Each wheel of our greenhouse robot slides up and down on two 16 mm rods. I need the piece that holds one rod's bushes in the steering yoke. Take the yoke's underside as datum.

The yoke is 12 mm thick with a 25 mm reamed hole; a second hole lies 76 mm away, and the two rods must end up parallel. The bushes are wrapped, 18 mm outside and 15 mm long, two to a rod. A coil spring, 28 mm outside and of 3.5 mm wire, presses up from below against your part, 45 mm under the datum, with up to 360 N. At full bump the rod brings in 24 Nm of bending. On rebound a 24 mm washer strikes the top with under 100 N.

It runs in the damp close to the floor. 80 a year.

The bending sets the length. The sleeve runs from the spring to the yoke's top, 57 mm, with a bush at each end. Their centres are 42 mm apart, so 24 Nm becomes 570 N a bush, or 2.4 N/mm² on 16 × 15 mm.

It is turned from 6061 bar, with one 18 mm bore reamed right through so that both bushes share an axis. The body is 30 mm across: a 6 mm wall, and an end face that covers the whole spring.

The top 12 mm steps down to 24.95 mm for the yoke's hole. The shoulder takes the spring's push, so lengthwise the bonded joint in the hole has only the rebound knock to hold. It also passes the bending into the yoke, at up to 24,000 / (25 × 12² / 6) = 40 N/mm², which must be tested. The 0.05 mm of play lets both sleeves be bonded with their rods in place, which lines them up; a press fit would pass on any error of the holes and squeeze the bushes. The sleeve is anodised, with the fits masked.

The part in CadQuery (millimetres):

```python
"""Guide sleeve. z points up from the floor; the datum, the yoke's underside, lies at z = 225."""

import cadquery as cq

SLEEVE_Z = 180
SLEEVE_D = 30
SLEEVE_SEAT = 25
BUSH = (18, 15)
YOKE_Z = 225
YOKE_T = 12

seat = SLEEVE_SEAT / 2 - 0.025  # bonded into the yoke with both rods in place, so that the bushes keep their bore and lie in line

result = (
    cq.Workplane("XY", origin=(0, 0, SLEEVE_Z))
    .circle(SLEEVE_D / 2)
    .extrude(YOKE_Z - SLEEVE_Z)
    .faces(">Z")
    .workplane()
    .circle(seat)
    .extrude(YOKE_T)
    .faces(">Z")
    .workplane()
    .hole(BUSH[0])
    .faces("<Z or >Z")
    .edges()
    .chamfer(0.5)
)
```
